A spray drone stands on four tubular legs, 20 mm across with a 17 mm bore, and this fitting joins the top of one to the flat underside of the body. Taking as datum the point where the leg's axis meets that underside, the leg splays outboard by 19.5 degrees from upright, ends 18 mm short of the datum and has a 3 mm cross hole in its side, facing along the drone, 35 mm down; the body offers four M4 inserts, 25 mm inboard and 1 mm outboard, each 19 mm fore and aft. In a hard landing the skid pushes up with 302 N, 158 mm outboard of the datum; the fitting gets wet with chemicals, and the yearly need is 8,000.

The landing force tries to peel the inboard edge off the body. About the plate's outboard edge, 14 mm out, it makes 302 N x 144 mm = 43 N m. If the two inboard screws took it all at 39 mm, each would see about 0.56 kN, which an M4 insert can hold.

So the fitting is a 4 mm plate with a socket 26 mm across, and a gusset between them on the inboard side, where the plate is pulled. Inside corners round the plate and the gusset have a 1.5 mm radius. Those where the clamp's ears meet the socket are drawn sharp, just where the screws bend the ears; they need a 1 mm radius before the mould is made. How the moulding itself stands the landing is to be tested.

The leg pushes up on a shoulder in the socket. A slit with two M3 screws clamps it, and a spring pin through the cross hole keeps it from turning or dropping out if the clamp relaxes.

PA6-GF30, injection moulded, suits the shape and the chemicals. The mould opens along the leg, so the four screw holes, which lean by 19.5 degrees, are drilled in a jig together with the pin's. The clamp's ears and their M3 holes lie across that opening, so the mould needs two slides for them, from fore and aft.

The part in FreeCAD (millimetres):

```python
"""Leg seat. z runs up the leg to the body's underside."""

import math
import FreeCAD as App
import Part
from FreeCAD import Vector

ARM_Z = 503
DRAFT = 0.6  # of mouldings
M3_HOLE = 3.4
M4_HOLE = 4.5
M3_INSERT = (4, 4)
SPRING_PIN = (3, 10)  # ISO 8752; it places a tube in its fitting and keeps it there
BELLY_H = 42
SIDE_RIBS_X = (90, 116)
SIDE_RIBS_Y = (43, 81)
BELLY_Z = ARM_Z - BELLY_H
SKID_X = 273
SKID_Z = 15
LEG_Y = 62
LEG_SPLAY = 19.5
LEG_D = 20
FITTING_D = 26
LEG_SIN, LEG_COS = math.sin(math.radians(LEG_SPLAY)), math.cos(math.radians(LEG_SPLAY))
LEG_RISE = (BELLY_Z - SKID_Z) / LEG_COS  # along the leg to the body's underside
SEAT_X = SKID_X - LEG_RISE * LEG_SIN
SEAT_T, SEAT_L, SEAT_STOP, SEAT_EARS = 4, 50, 18, (-43, -28)
SEAT_SCREWS = [(x, y) for x in SIDE_RIBS_X for y in SIDE_RIBS_Y]
SLIT, EAR_X, EAR_T = 1.4, 16.5, 5  # the collars are drawn as tightened; slack, they stand 0.2 wider
SEAT_PIN, SEAT_FILLET = -35, 1.5


def rise(run, angle=DRAFT):
    return run * math.tan(math.radians(angle))


def rod(d, start, end, d_end=None):
    """A round bar, cone or hole between two points."""
    start = Vector(start)
    run = Vector(end) - start
    if d_end:
        return Part.makeCone(d / 2, d_end / 2, run.Length, start, run)
    return Part.makeCylinder(d / 2, run.Length, start, run)


def rectangle(x, y, z):
    corners = [(x[0], y[0]), (x[1], y[0]), (x[1], y[1]), (x[0], y[1]), (x[0], y[0])]
    return Part.makePolygon([Vector(px, py, z) for px, py in corners])


def rounded_rectangle(x, y, z, r):
    centres = [(x[1] - r, y[1] - r), (x[0] + r, y[1] - r), (x[0] + r, y[0] + r), (x[1] - r, y[0] + r)]
    arcs = []
    for i, (cx, cy) in enumerate(centres):
        circle = Part.Circle(Vector(cx, cy, z), Vector(0, 0, 1), r)
        arcs.append(Part.ArcOfCircle(circle, i * math.pi / 2, (i + 1) * math.pi / 2))
    edges = []
    for i, arc in enumerate(arcs):
        edges.append(arc.toShape())
        edges.append(Part.LineSegment(arc.EndPoint, arcs[(i + 1) % 4].StartPoint).toShape())
    return Part.Wire(edges)


def inside_corners(part):
    """The edges at which two faces meet in a hollow angle."""
    def sharp(edge):
        middle = edge.valueAt((edge.FirstParameter + edge.LastParameter) / 2)
        normals = [face.normalAt(*face.Surface.parameter(middle)) for face in part.Faces if any(edge.isSame(side) for side in face.Edges)]
        if len(normals) != 2 or math.degrees(normals[0].getAngle(normals[1])) <= 15:
            return False
        # in a hollow angle, a step out of one face and into the other stays in the material
        return part.isInside(middle + (normals[0] - normals[1]) * 0.1, 1e-6, False)

    return [edge for edge in part.Edges if sharp(edge)]


def slit_clamp(part, low, high, ears):
    """Ears and slit on the outboard side of a leg socket; the screws come from +y into inserts, which bear on shoulders."""
    reach = SLIT / 2 + EAR_T
    lugs = [rod(8, (EAR_X, -reach, z), (EAR_X, reach, z)) for z in ears]
    web = [(11.5, low + 0.5), (EAR_X, ears[0] - 4), (EAR_X, ears[1] + 4), (10.5, high)]
    profile = Part.makePolygon([Vector(x, 1 - reach, z) for x, z in web + web[:1]])
    lugs.append(Part.Face(profile).extrude(Vector(0, 2 * (reach - 1), 0)))
    part = part.multiFuse(lugs).removeSplitter()
    for z in ears:
        part = part.cut(rod(M3_HOLE, (EAR_X, -reach, z), (EAR_X, reach, z)))
        part = part.cut(rod(M3_INSERT[0], (EAR_X, M3_INSERT[1] - reach, z), (EAR_X, -reach, z)))
    return part.cut(Part.makeBox(60, SLIT, high - low + 4, Vector(0, -SLIT / 2, low - 2)))


SEAT_FACE = App.Placement(Vector(0, 0, 0), App.Rotation(Vector(0, 1, 0), LEG_SPLAY))  # the body's underside, seen from a leg seat
SEAT_HOLES = [(x - SEAT_X, y - LEG_Y) for x, y in SEAT_SCREWS]
drilled = True

above = Part.makeBox(120, 120, 60, Vector(-60, -60, 0)).transformed(SEAT_FACE.toMatrix())
below = Part.makeBox(120, 120, 60, Vector(-60, -60, -SEAT_T - 60)).transformed(SEAT_FACE.toMatrix())

inset = rise(30, 1)
seat = Part.makeLoft([
    rounded_rectangle((-30, 13.5), (-25, 25), 15, 5),
    rounded_rectangle((-30 + inset, 13.5 - inset), (-25 + inset, 25 - inset), -15, 5 - inset),
], True, True)
seat = seat.cut(below)
seat = seat.fuse(rod(FITTING_D + 2 * rise(SEAT_L + 8), (0, 0, 8), (0, 0, -SEAT_L), FITTING_D))
gusset = Part.makeLoft([rectangle((-reach, -10.5), (-w, w), z) for z, reach, w in ((10, 28, 1.7), (-32, 12.5, 1.2))], True, True)
seat = seat.fuse(gusset)
seat = seat.cut(above).Solids[0]
seat = seat.makeFillet(SEAT_FILLET, inside_corners(seat))
seat = slit_clamp(seat, -SEAT_L, -SEAT_STOP - 2, SEAT_EARS)
seat = seat.cut(rod(LEG_D, (0, 0, -SEAT_L), (0, 0, -SEAT_STOP)))
seat = seat.cut(rod(LEG_D, (0, 0, 0.6 - SEAT_L), (0, 0, -SEAT_L), LEG_D + 1.2))
seat = seat.cut(rod(LEG_D - 2, (0, 0, -SEAT_STOP), (0, 0, 10), LEG_D - 1))
if drilled:
    seat = seat.cut(rod(SPRING_PIN[0], (0, 0, SEAT_PIN), (0, FITTING_D, SEAT_PIN)))
    for x, y in SEAT_HOLES:
        seat = seat.cut(rod(M4_HOLE, SEAT_FACE.multVec(Vector(x, y, 1)), SEAT_FACE.multVec(Vector(x, y, -SEAT_T - 1))))

result = seat.removeSplitter()
Part.show(result)
```
